In a toy's battery bay this part joins the plus end of one AAA cell to the minus end of the next. We need 200,000 a year, two in each toy.

Positions are along the bay's end wall from the middle of a slot in the floor, and up from that floor.

- Cell axes: at 0 and 11 mm, 5.3 mm up.
- Slot: right against the end wall, 3.1 mm along it and 1.1 mm wide, through a 1.6 mm floor. Behind it there is room to work with a tool.
- Moulded lips leave 0.35 mm between themselves and the end wall.
- Another contact begins at -6.2 mm, and the bay ends at 16.7 mm. The door is 11 mm up.
- A steel coil spring, 4.2 mm across, is soldered on for one cell and presses with 3.9 N.
- Current: 0.92 A at most. No wire is attached.
- It must not come out when cells are changed, and must resist damp air.

Nothing here needs to flex, since the coil spring does that. A flat plate is enough, blanked from 0.3 mm DC01 strip to slide behind the lips.

Steel conducts well enough over this distance: 0.00013 x 11 / (0.3 x 10.7) = 0.45 milliohm, which loses under 1 mV at 0.92 A. It is nickel plated against rust, and so that the spring can be soldered on.

The plate is 20.6 mm long and 10.7 mm high. It covers both cells' terminals, and stays 1.4 mm from the next contact and 0.3 mm below the door.

A tag 2.9 mm wide and 5.5 mm long goes through the slot. Once the plate is in, the tag is bent 30° just behind the floor, so the plate cannot lift out with a cell. The tag has no solder hole, as no wire ends here. Rounded corners help the plate slide in.

CAD program (CadQuery, mm):

```python
"""Bridge contact."""

import math
import cadquery as cq

CELL_PITCH = 11
CONTACT_T = 0.3
CONTACT_W = 9.6
CONTACT_H = 10.7
CONTACT_TAB_W = 2.9
CONTACT_TAB_L = 5.5
BAY_WALL = 1.6
TAG_BEND_AT, TAG_BEND, TAG_BEND_R = -BAY_WALL - 0.15, 30, 0.3
TAG_BEND_L = (TAG_BEND_R + CONTACT_T / 2) * math.radians(TAG_BEND)

cells = 2

w, tag = CONTACT_W / 2, CONTACT_TAB_W / 2
hinge_z = CONTACT_T + TAG_BEND_R
end_l = CONTACT_TAB_L + TAG_BEND_AT - TAG_BEND_L

# The flat plate, with the tag as far as its bend
plate = (
    cq.Workplane("XY", origin=(-w, 0, 0))
    .box(CONTACT_W + (cells - 1) * CELL_PITCH, CONTACT_H, CONTACT_T, centered=False)
    .edges("|Z and >Y").fillet(1.5)
    .edges("|Z and <Y").fillet(0.4)
)
neck = cq.Workplane("XY", origin=(-tag, TAG_BEND_AT, 0)).box(
    CONTACT_TAB_W, -TAG_BEND_AT, CONTACT_T, centered=False
)
plate = (
    plate.union(neck)
    .edges("|Z")
    .edges(cq.selectors.BoxSelector((-tag - 0.1, -0.1, -1), (tag + 0.1, 0.1, 1)))
    .fillet(0.2)
)

# The bend
bend = (
    cq.Workplane("XZ", origin=(0, TAG_BEND_AT, 0))
    .center(0, 0)
    .moveTo(0, CONTACT_T / 2)
    .rect(CONTACT_TAB_W, CONTACT_T)
    .revolve(TAG_BEND, (0, hinge_z, 0), (-1, hinge_z, 0))
)

# The end of the flat tag, turned about the hinge line
tag_end = (
    cq.Workplane("XY", origin=(-tag, TAG_BEND_AT - end_l, 0))
    .box(CONTACT_TAB_W, end_l, CONTACT_T, centered=False)
    .edges("|Z and <Y").fillet(1)
    .rotate((0, TAG_BEND_AT, hinge_z), (-1, TAG_BEND_AT, hinge_z), TAG_BEND)
)

result = plate.union(bend).union(tag_end)
```
